Design the removable cover over the encoder at the back of a motor. It keeps dust and fingers off a glass wheel and a circuit board.

The datum is the motor's axis and the cover's outer back face. Heights run toward the motor, y toward the cable.
1. It closes on a base plate 34 mm wide, with a round front of radius 17 mm and a straight tail to y = 35, its corners rounded to 2.5 mm. The plate's rim is at height 16.7 mm. A step 1.2 mm high, set in by 1.6 mm, enters the cover.
2. Two posts on the plate, at x = ±12.3, y = 21.5, end at 12.5 mm. They take 2.2 x 6.5 mm tapping screws with 4.2 mm heads.
3. The parts inside come down to 3 mm.
4. A rubber bush on the cable, centred at height 9.55 mm, leaves through the tail's wall. Its neck, 1.75 mm long between flanges 12.1 mm wide, is 9.1 mm wide and wants 0.3 mm of squeeze a side. It is already plugged in when the cover goes on.
5. Cable pull 40 N; base up to 95 °C.
6. 20,000 a year.

The cable is plugged in before the cover goes on, so its way out must be a notch open to the rim, not a hole. The notch is 8.5 mm wide and round at the bottom. Its sides lean out by 5 degrees, which leads the bush in and lets the mould's halves shut along them. The wall beside it takes the cable's pull.

I mould the cover in PC-ABS, tough enough for knocks; its behaviour on a 95 °C base is to be tested. Walls are 1.5 mm with 1 degree of draft, so the inside floor clears the parts by 1.5 mm. The rim drops around the base's step with 0.1 mm of play, which locates it and closes the joint to dust.

Tapping screws of 6.5 mm cannot reach the posts from the back face. Two wells 11 mm deep bring their heads down to a 1.5 mm floor that lies on the posts, leaving 5 mm of thread. The wells are cored out to the side walls, to avoid thick plastic there; their own walls are 1 mm.

CAD program (OpenSCAD, mm):

```openscad
// Encoder cover. Origin: on the motor's axis, in its back.

$fn = 96;
eps = 0.01;

ENCODER_H = 18.5;
BELL_Z = ENCODER_H;  // the motor's back, on which the base plate lies
ENCODER_W = 34;
TAIL_L = 35;
TAIL_R = 2.5;
COVER_WALL = 1.5;
COVER_DRAFT = 1;
COVER_EDGE_R = 0.8;
MOULD_R = 0.4;
BASE_T = 3;
REBATE_H = 1.2;
BASE_Z = BELL_Z - BASE_T;
COVER_H = BASE_Z + REBATE_H;
COVER_POSTS = [for (x = [-12.3, 12.3]) [x, 21.5]];
POST_Z = 12.5;
WELL_D = 4.6;
WELL_OUT = 15.3;
WELL_WALL = 1;
WELL_EDGE_R = 0.8;
SCREW_HOLE_D = 2.4;
BOARD_T = 1.2;
BOARD_Z = POST_Z - BOARD_T;
SOCKET_H = 3.5;
CABLE_Z = BOARD_Z - SOCKET_H / 2;
RELIEF_NECK_D = 8.5;
RELIEF_LEAN = 5;  // of the notch's sides, along which the mould's halves shut; it also leads the bush in
WELL_DEPTH = POST_Z - COVER_WALL;

function slope(angle) = tan(angle);

// A drafted wall with a rounded foot, as [offset from the wall's top, height] from the foot up.
function drafted_wall(h, r, over = 0) =
    let (
        steps = $fn / 8,
        foot = h * slope(COVER_DRAFT) + r * (1 - sin(COVER_DRAFT)) / cos(COVER_DRAFT)
    )
    concat(
        [for (i = [0:steps])
            let (a = (90 - COVER_DRAFT) * i / steps)
            [foot - r * sin(a), r * (1 - cos(a))]],
        [[-over * slope(COVER_DRAFT), h + over]]
    );

module both_sides() {
    children();
    mirror([1, 0, 0]) children();
}

module drafted_disc(r, h, edge_r, over) {
    rotate_extrude()
        polygon(concat(
            [[0, 0]],
            [for (p = drafted_wall(h, edge_r, over)) [r - p[0], p[1]]],
            [[0, h + over]]
        ));
}

// Round in front, with a straight tail toward +y.
module encoder_body(inset, h, edge_r, over = 0) {
    hull() {
        drafted_disc(ENCODER_W / 2 - inset, h, edge_r, over);
        both_sides()
            translate([ENCODER_W / 2 - TAIL_R, TAIL_L - TAIL_R, 0])
                drafted_disc(TAIL_R - inset, h, edge_r, over);
    }
}

// The cable's way through the tail: round below the cable, with straight sides above it that lean out, up to that height.
module relief_section(width, top, lean = 0) {
    x = width / 2 * cos(lean);
    z = CABLE_Z - width / 2 * sin(lean);
    half = x + (top - z) * slope(lean);
    steps = $fn / 2;
    polygon(concat(
        [[half, top], [-half, top]],
        [for (i = [0:steps])
            let (a = 180 + lean + (180 - 2 * lean) * i / steps)
            [width / 2 * cos(a), CABLE_Z + width / 2 * sin(a)]]
    ));
}

// The wells of the cover's two screws, cored out to its side walls.
module wells() {
    h = WELL_DEPTH + eps;
    grow = h * slope(COVER_DRAFT);
    r = WELL_D / 2;
    both_sides()
        translate([0, COVER_POSTS[1][1], -eps])
            hull() {
                translate([COVER_POSTS[1][0], 0, 0])
                    cylinder(h = h, r1 = r + grow, r2 = r);
                for (side = [-1, 1])
                    translate([WELL_OUT - WELL_EDGE_R, side * (r - WELL_EDGE_R), 0])
                        cylinder(h = h, r1 = WELL_EDGE_R + grow, r2 = WELL_EDGE_R);
            }
}

module well_profile() {
    r = WELL_D / 2 + WELL_WALL;
    wall = drafted_wall(WELL_DEPTH, MOULD_R);
    polygon(concat(
        [[0, -eps], [r + wall[0][0], -eps]],
        [for (p = wall) [r + p[0], p[1]]],
        [[0, WELL_DEPTH]]
    ));
}

// The wells' walls, flared into the cover's floor and run into its side walls.
module well_walls() {
    both_sides()
        translate([COVER_POSTS[1][0], COVER_POSTS[1][1], COVER_WALL]) {
            rotate_extrude() well_profile();
            rotate([90, 0, 90])
                linear_extrude(WELL_OUT + WELL_WALL - COVER_POSTS[1][0])
                    both_sides() well_profile();
        }
}

module cover_outside() {
    encoder_body(0, COVER_H, COVER_EDGE_R);
}

// The cover's inside, less the wells.
module cover_room() {
    difference() {
        translate([0, 0, COVER_WALL])
            encoder_body(COVER_WALL, COVER_H - COVER_WALL, MOULD_R, eps);
        well_walls();
    }
}

module cover() {
    difference() {
        cover_outside();
        cover_room();
        translate([0, TAIL_L + eps, 0])
            rotate([90, 0, 0])
                linear_extrude(2 * COVER_WALL + eps)
                    relief_section(RELIEF_NECK_D, COVER_H + eps, RELIEF_LEAN);
        wells();
        for (p = COVER_POSTS)
            translate([p[0], p[1], -eps])
                cylinder(h = POST_Z + 2 * eps, d = SCREW_HOLE_D);
    }
}

cover();
```
